Spray nozzles hang on a short rod below each arm of a crop-spraying aircraft, and the rod must give way when it hits something and then return. Design the link between the rod and the swivel above it. From the swivel's shoulder a 16 mm spigot points down 16 mm. The rod, also 16 mm outside, begins 22 mm below the shoulder on the same axis. One cross screw of 2.9 mm is available in each, 8 and 30 mm below the shoulder. A feed hose's near side passes 14 mm from the axis. The hanging gear weighs about 0.15 kg. In flight it may see 2 N of drag, 170 mm below the gap; a knock is 30 N at the nozzle tips, 252 mm below the shoulder. Sun, water and crop chemicals reach it. Quantity: 12,000 a year.

A steel spring or a hinge would add pieces and trap residue. A plain length of silicone tube bends in every direction and springs back, and it needs no mould, only a cut and two pierced holes.

The tube is 22 mm outside with a 3.5 mm wall. Its 15 mm bore stretches by 7% over spigot and rod, so it grips both. At 38 mm long it covers 16 mm of each and bridges the 6 mm gap, where it does its bending.

With a modulus of about 3 MPa its stiffness is 0.027 N m². Flight drag, 0.34 N m over 6 mm, tilts the rod by about 4°. A 30 N knock puts 7 N m on the gap, far more than the tube can resist, so it folds over.

The two 2.5 mm holes lie in one side. The screws stretch them slightly and keep the rod from working out.

CAD program (FreeCAD, mm):

```python
"""Rod boot. Its origin is on the swivel's pivot, 13 mm above the shoulder, with z up along the rod's axis."""

import FreeCAD as App
import Part
from FreeCAD import Vector

SWIVEL_FLOOR = -13
BOOT_D = 22
BOOT_WALL = 3.5
BOOT_LEN = 38
BOOT_SCREWS = (-21, -43)


def tube(d, wall, z0, z1):
    outer = Part.makeCylinder(d / 2, z1 - z0, Vector(0, 0, z0))
    bore = Part.makeCylinder(d / 2 - wall, z1 - z0, Vector(0, 0, z0))
    return outer.cut(bore)


boot = tube(BOOT_D, BOOT_WALL, SWIVEL_FLOOR - BOOT_LEN, SWIVEL_FLOOR)
for z in BOOT_SCREWS:
    boot = boot.cut(Part.makeCylinder(2.5 / 2, BOOT_D, Vector(0, 0, z), Vector(0, -1, 0)))

result = boot
Part.show(result)
```
